This beam crosses the rear of a six-wheeled rover and joins its two steered rear wheels. It rocks ±20° on a 15.9 mm axle at its middle, which runs fore and aft and is locked to it by a 5 mm upright pin; the fork there leaves 51.2 mm of width. Upright steering housings, 50.8 mm in diameter, are joined to its ends at 295 mm either side, and reach from 76 mm below the axle's centre to 14.2 mm above it. Inside, at 212 mm either side, lies a 68 × 32 mm controller board that must be seen and reached from above, sealed against sand. Leads enter from above near the middle. Two stops on top end the swing; they stand 37 mm either side, each on two 4-40 screws 26 mm apart across the beam. At 104 mm either side a 36 mm square anchor pad for a steering actuator is welded on top. A rock can push on one tyre with 489 N fore or aft, 419 mm out and 110 mm below the axle. One is needed.

A closed tube is beam and dry housing at once. I take 6061-T6 box tube, 50.8 × 25.4 × 3.2 mm, laid flat: it fits the fork with 0.4 mm of play, and the boards fit its 44 mm inside width.

The ends are coped to the housings. A housing stands only 1.5 mm above the tube, too little for a fillet weld, so the upper wall gets a 2.2 mm groove for the seam. The axle hole is reamed after welding.

Each window opening is 72 × 35 mm, so a board passes flat. A 2.3 mm deep rebate round it seats the pane, and its rim has a 20° ramp that lets an O-ring slip in. The two 14 mm lead holes in the upper wall would let sand in: their grommets have a 10 mm bore, and the leads fill less than half of it. So both are filled with polyurethane sealant once the leads are in. It stays elastic as the beam rocks, but must be cut out to change a lead.

The rock gives 489 × 0.419 = 205 N m at the middle. There the axle hole takes 16 mm from each side wall, and the stress is about 65 MPa. The weak spot is twisting at the windows' outer ends, close to the welds; that needs a load test.

The part in CadQuery (millimetres):

```python
"""Rear bogie tube."""

import cadquery as cq

LIGHT_D = 2.84
TUBE_W, TUBE_H, TUBE_WALL = 50.8, 25.4, 3.175
STEER_X = 295
GROMMET_HOLE = 14  # sealant fills its grommet round the leads; it isn't drawn
AXLE_HOLE = 16
LOCK_PIN_HOLE = 5.15
BOGIE_GROMMET = 19
STOP_AT = 37
STOP_SCREW = 13
COPE_TIP = 8
WELD_BEVEL = 2.2
WINDOW_L = 78
WINDOW_W = 41
WINDOW_R = 8
WINDOW_T = 2.3
WINDOW_LEDGE = 3
SEAL_LEAD, SEAL_ANGLE, SEAL_ROUND = 0.9, 20, 0.3  # the O-ring's lead-in on window and seat, to ISO 3601-2
REAR_WINDOW = 212
DRIVE_HOLES = [(-30, 12), (30, -12)]
HOUSING_D = 50.8
SIDES = (1, -1)

top = TUBE_H / 2
windows = (-REAR_WINDOW, REAR_WINDOW)


def level(z):
    """A level workplane at a height."""
    return cq.Workplane("XY", origin=(0, 0, z))


def rounded(length, width, radius):
    return cq.Sketch().rect(length, width).vertices().fillet(radius)


def box_tube(length):
    """The chassis tube along x, lying flat."""
    bore = cq.Workplane("XY").box(length, TUBE_W - 2 * TUBE_WALL, TUBE_H - 2 * TUBE_WALL)
    return cq.Workplane("XY").box(length, TUBE_W, TUBE_H).cut(bore)


def cope(x):
    """The seat of a housing, with a weld groove in the upper wall."""
    r = HOUSING_D / 2
    section = [(0, -top), (r, -top), (r, top - WELD_BEVEL), (r + WELD_BEVEL, top), (0, top)]
    return (
        cq.Workplane("XZ", origin=(x, 0, 0))
        .polyline(section)
        .close()
        .revolve(360, (0, 0, 0), (0, 1, 0))
    )


def on_ramp(edge):
    """Whether an edge is a level one at the top or foot of a window's lead-in."""
    c = edge.Center()
    return (
        abs(abs(c.x) - REAR_WINDOW) < WINDOW_L / 2 + 1
        and abs(c.y) < WINDOW_W / 2 + 1
        and c.z > top - SEAL_LEAD - 0.01
        and abs(edge.startPoint().z - edge.endPoint().z) < 1e-4
    )


tube = box_tube(2 * (STEER_X - COPE_TIP))
for s in SIDES:
    tube = tube.cut(cope(s * STEER_X))

# Axle, pin, grommet and stop holes about x = 0
tube = tube.cut(cq.Workplane("XZ").circle(AXLE_HOLE / 2).extrude(TUBE_W / 2, both=True))
tube = tube.cut(cq.Workplane("XY").circle(LOCK_PIN_HOLE / 2).extrude(TUBE_H / 2, both=True))
tube = tube.cut(
    level(top)
    .pushPoints([(s * BOGIE_GROMMET, 0) for s in SIDES])
    .circle(GROMMET_HOLE / 2)
    .extrude(-TUBE_WALL)
)
tube = tube.cut(
    level(top)
    .rarray(2 * STOP_AT, 2 * STOP_SCREW, 2, 2)
    .circle(LIGHT_D / 2)
    .extrude(-TUBE_WALL)
)

# A controller's window at each place, its rim ramped for the O-ring and both edges of the ramp rounded
places = [(x, 0) for x in windows]
rim = rounded(WINDOW_L, WINDOW_W, WINDOW_R)
tube = tube.cut(level(top - WINDOW_T).pushPoints(places).placeSketch(rim).extrude(WINDOW_T))
tube = tube.cut(
    level(top - SEAL_LEAD)
    .pushPoints(places)
    .placeSketch(rim)
    .extrude(2 * SEAL_LEAD, taper=-SEAL_ANGLE)
)
tube = tube.edges().filter(on_ramp).fillet(SEAL_ROUND)

opening = rounded(WINDOW_L - 2 * WINDOW_LEDGE, WINDOW_W - 2 * WINDOW_LEDGE, WINDOW_R - WINDOW_LEDGE)
tube = tube.cut(level(0).pushPoints(places).placeSketch(opening).extrude(top))
tube = tube.cut(
    level(-top)
    .pushPoints([(x + u, v) for x in windows for u, v in DRIVE_HOLES])
    .circle(LIGHT_D / 2)
    .extrude(TUBE_WALL)
)

result = tube
```
